This part closes a robot joint's motor and carries its electronics. From its top face, z = 0, the motor case lies below: bore 70.04, rim Ø76 ending at z = −1, three M3 screws at z = −5.2 at 105, 190 and 330°. A 26 × 5 bearing must be held both ways; the gear pulls it downward with an estimated 170 N. Above, a plate that gives off heat needs three M3 at z = 15, and a sensor board two M2 at z = 10.7, all 24 mm from the centre, at 66, 198 and 298° and at 88 and 129°. A brake wheel of Ø38.4 turns between. Its 6.97 mm pin rises 2 mm on a spring at radius 20, 229°, and mustn't stick on trapped air; a 3 mm motor lead comes up at radius 24, 16°. Through the plate hang a Ø12 solenoid, down to z = 6.4 at radius 21.5, 229°, and two capacitors in notches 11.6 mm wide, at radius 21.7, 155 and 269°. These and the cables need gaps at the sides; 1,200 are made a year.

I turn it from 7075 with a standing ring on top, Ø41 to Ø55.6, and mill most of that ring away along arcs with a 10 mm cutter. What stays is three posts for the plate and two lower ones for the sensor board. They are one piece with the shield, so heat crosses no joint between post and shield. The ring's bore clears the brake wheel by 1.3 mm a side, and the gaps let leads through and clear the solenoid and the capacitors.

The bearing sits against a lip at z = −1, and a retaining ring below takes the gear's pull. Its groove leaves 0.05 mm of float.

The disc is 8 mm thick, enough for radial M3 threads and for the brake pin's hole, 7 deep. A 2 mm vent in that hole's floor lets air out under the pin. The lead's hole is 4 mm, with room for a grommet.

The part in build123d (millimetres):

```python
"""Large end shield."""

import functools
import math
from dataclasses import dataclass
from build123d import *

@dataclass(frozen=True)
class Size:
    """One size of joint. Its z runs from the output toward the cap, and its side port points along +x."""

    name: str
    r: float  # radius at mouth and port
    bulge: float  # radius level with the port's axis
    tip: float  # radius at the top of the cap
    neck: float  # port's axis to the mouth
    top: float  # port's axis to the top of the cap
    port: float  # own axis to the port's seam ring
    seam: tuple  # height of the slanted seam: port side, far side
    edge: float  # rounding of the cap
    dish: float  # diameter of the cap's recess
    cap_circle: float
    cap_angles: tuple
    radials: int  # screws round a coupling
    spin: float  # turn of the motor and its boards against the port
    case: float  # pilot of the drive in the housing
    fixing: tuple  # drive to housing: circle, thread
    seal: float  # bore of the output seal
    roller: tuple  # crossed-roller bearing: outside, screw circle, inner ring
    output: tuple  # flange to inner ring: circle, thread
    frame: int  # catalogue size of the strain-wave gear
    spline: tuple  # circular spline: outside, width, screw circle, screws
    lip: tuple  # the circular spline's pilot: diameter, length
    cup: tuple  # flexspline: outside, length
    boss: tuple  # the flexspline's boss: bore, outside, dowel circle
    cup_screws: tuple  # flexspline to inner ring: circle, thread, screws
    motor: tuple  # stator outside, rotor outside
    stack: tuple  # the stator: length of its iron, height of its end turns
    torque: tuple  # N m: rated and peak at the joint, rated at the motor
    wave: tuple  # the brake's wave washer: thickness, free height, newtons
    slip: float  # N m at the rotor to which the brake's nut is set

    @property
    def plug(self):
        return 2 * self.r - 9

    @property
    def collar(self):
        return 2 * (self.r - RING_T)

    @property
    def mouth(self):
        return 2 * self.r - 4

    @property
    def room(self):
        return 2 * (self.r - HOUSING_WALL)

    @property
    def motor_z(self):
        """Back of the circular spline, from the mouth."""
        return ROLLER_W + self.cup[1]

    @property
    def seat_z(self):
        """Front of the circular spline, from the mouth."""
        return self.motor_z - self.spline[1]

    @property
    def lap_screw_z(self):
        """The radial screws between motor case and gear case, from the mouth."""
        return self.seat_z - self.lip[1] - LAP_SCREW_BACK

    @property
    def lap_z(self):
        """End of the motor case's skirt, from the mouth."""
        return self.lap_screw_z - LAP_SCREW_EDGE

    @property
    def lap(self):
        """The gear case's spigot where those screws enter it."""
        return self.spline[0] + LAP_RELIEF

    @property
    def stator_z(self):
        """Front of the stator's iron, from the back of the circular spline."""
        return COIL_END - sum(self.stack)

    @property
    def shield_z(self):
        """Top of the end shield, from the mouth."""
        return self.motor_z + MOTOR_L

    @property
    def seam_slope(self):
        return math.degrees(math.atan2(self.seam[0] - self.seam[1], 2 * self.r))


LARGE = Size("Large", 46, 47.5, 45, 54, 59, 52, (48.5, 31.5), 7, 62, 76, (0, 120, 240), radials=16, spin=35, case=76.4, fixing=(82, 3), seal=80, roller=(70, 64, 51), output=(42, 4),
             frame=20, spline=(70, 7.5, 62, 16), lip=(54, 3), cup=(51, 29), boss=(16, 32, 27), cup_screws=(24, 5, 8), motor=(70, 44), stack=(17, 4.5), torque=(52, 107, 0.76), wave=(0.5, 2, 85), slip=0.8)
PITCH = {2: 0.4, 2.5: 0.45, 3: 0.5, 4: 0.7, 5: 0.8, 6: 1}
PLAY, GLUE_GAP, LEAD_IN, BREAK = 0.03, 0.04, 0.5, 0.3
BEARING_PLAY = 0.02  # of a bearing ring that must be free to slide
DRILL_POINT = 140
RING_T = 1.2
RADIAL_THREAD = 6
HOUSING_WALL = 3.2
ROLLER_W = 13
LAP_SCREW_BACK = 2.2
LAP_SCREW_EDGE = 4.5
LAP_RELIEF = 0.8
MOTOR_L = 39.5
COIL_END = 31
BALL = (17, 26, 5)
SHIELD_T, SHIELD_RIM, SHIELD_LIP, SHIELD_SCREW_Z, SHIELD_SCREW_ANGLES = 8, 1, 23.6, -5.2, (105, 190, 330)  # uneven, so that the shield goes on one way only
REAR_BALL_Z, BALL_RING = -6, (23, 27.2, 1.1, 1.3)  # the rear bearing locates the rotor; its retaining ring: bore, outside, thickness, groove's width
BALL_FLOAT = 0.05
BALL_GROOVE_Z = REAR_BALL_Z - BALL_FLOAT - BALL_RING[2]  # the flank that takes the gear's thrust; the groove's spare width lies under the bearing's edge
HUB_Z = (0.4, 1.6, 8.1, 10.2)
BRAKE_AT = (20, 229)
PIN_D = 7
PIN_HOLE = 7
PIN_VENT = 2
LEAD_HOLE = 4
LEAD_AT = (22, 16)
DISC_T = 1.3
HEAD_T = 0.9
HEAD_GAP = 0.4
POST_R, POST_WALL, POST_ANGLES, POST_THREAD = 24, (41, 55.6), (66, 198, 298), 6.5
POST_CUTTER, POST_GAPS, READER_STEP = 10, ((-41, 41), (107, 111), (147, 176), (219, 278)), (88, 147)
READER_ANGLES = (88, 129)
READER_THREAD = 5.5
READER_Z = HUB_Z[2] + DISC_T + HEAD_GAP + HEAD_T
PLATE_Z = 15


def polar(r, angle):
    return r * math.cos(math.radians(angle)), r * math.sin(math.radians(angle))


def on_circle(d, angles):
    return [polar(d / 2, a) for a in angles]


def corners(profile):
    """(radius, z) of a turned profile whose points are (diameter, z) or (diameter, z, chamfer)."""
    points, out = [Vector(p[0] / 2, p[1]) for p in profile], []
    for k, (p, given) in enumerate(zip(points, profile)):
        beside = (points[k - 1], points[(k + 1) % len(points)])
        out += [p + (q - p).normalized() * given[2] for q in beside] if len(given) > 2 else [p]
    return [(round(p.X, 4), round(p.Y, 4)) for p in out]


def half_section(profile):
    return Face(Wire.make_polygon([(r, 0, z) for r, z in corners(profile)]))


def spun(profile):
    return Solid.revolve(half_section(profile), 360, Axis.Z)


def band(inside, outside, z0, z1):
    return [(inside, z0), (outside, z0), (outside, z1), (inside, z1)]


def point_length(d):
    return d / 2 / math.tan(math.radians(DRILL_POINT / 2))


def core_depth(d, depth):
    return depth + 2 * PITCH[d]


def tapped(d, depth):
    """A blind thread with its core hole, from z = 0 downward."""
    core, end = d - PITCH[d], core_depth(d, depth)
    return spun([(0, 0.5), (d, 0.5), (d, -depth), (core, -depth), (core, -end), (0, -end - point_length(core))])


def bored(d, depth):
    return spun(band(0, d, -depth, 0.5))


def radial(d, z, angle):
    """A place on a cylinder, with its z pointing outward."""
    return Rot(0, 0, angle) * Pos(d / 2, 0, z) * Rot(0, 90, 0)


def above(points, z):
    return [Pos(x, y, z) for x, y in points]


def shield_screw_places(d, z):
    return [radial(d, z + SHIELD_SCREW_Z, a) for a in SHIELD_SCREW_ANGLES]


def end_shield_profile(s):
    (room, wall), rim, spigot = POST_WALL, s.case - 0.4, s.motor[0] + GLUE_GAP - PLAY
    seat, floor = BALL[1] + BEARING_PLAY, REAR_BALL_Z + BALL[2]
    step = [(rim, 0, BREAK), (wall, 0)] if rim > wall else []
    return [(SHIELD_LIP, floor), (seat, floor), (seat, -SHIELD_T, 0.2), (spigot, -SHIELD_T, LEAD_IN), (spigot, -SHIELD_RIM), (rim, -SHIELD_RIM), *step, (wall, PLATE_Z), (room, PLATE_Z, LEAD_IN), (room, 0), (SHIELD_LIP, 0)]


def post_points():
    return on_circle(2 * POST_R, POST_ANGLES)


def reader_points():
    return on_circle(2 * POST_R, READER_ANGLES)


def lead_point(s):
    """The motor's lead rises from a coil, and through the end shield."""
    return polar(max(LEAD_AT[0], s.motor[1] / 2 + 2), LEAD_AT[1])


def wall_cuts():
    """From angle to angle, and the height that is left."""
    return [(*READER_STEP, READER_Z), *((*gap, 0) for gap in POST_GAPS)]


@functools.cache
def make_end_shield(s):
    with BuildPart() as shield:
        revolve(half_section(end_shield_profile(s)), Axis.Z)
        revolve(half_section(band(BALL[1], BALL_RING[1], BALL_GROOVE_Z, BALL_GROOVE_Z + BALL_RING[3])), Axis.Z, mode=Mode.SUBTRACT)
        for start, end, z in wall_cuts():
            with BuildSketch(Plane.XY.offset(z)):
                SlotArc(Edge.make_circle(POST_R, start_angle=start, end_angle=end), POST_CUTTER)
            extrude(amount=PLATE_Z, mode=Mode.SUBTRACT)
        with Locations(*above(post_points(), PLATE_Z)):
            add(tapped(3, POST_THREAD), mode=Mode.SUBTRACT)
        with Locations(*above(reader_points(), READER_Z)):
            add(tapped(2, READER_THREAD), mode=Mode.SUBTRACT)
        with Locations(lead_point(s)):
            Hole(LEAD_HOLE / 2)
        with Locations(polar(*BRAKE_AT)):
            add([bored(PIN_D, PIN_HOLE - 0.6), bored(PIN_D - 0.2, PIN_HOLE)], mode=Mode.SUBTRACT)
            Hole(PIN_VENT / 2)
        with Locations(*shield_screw_places(s.motor[0], 0)):
            add(tapped(3, RADIAL_THREAD + 0.5), mode=Mode.SUBTRACT)
    return shield.part


result = make_end_shield(LARGE)
```
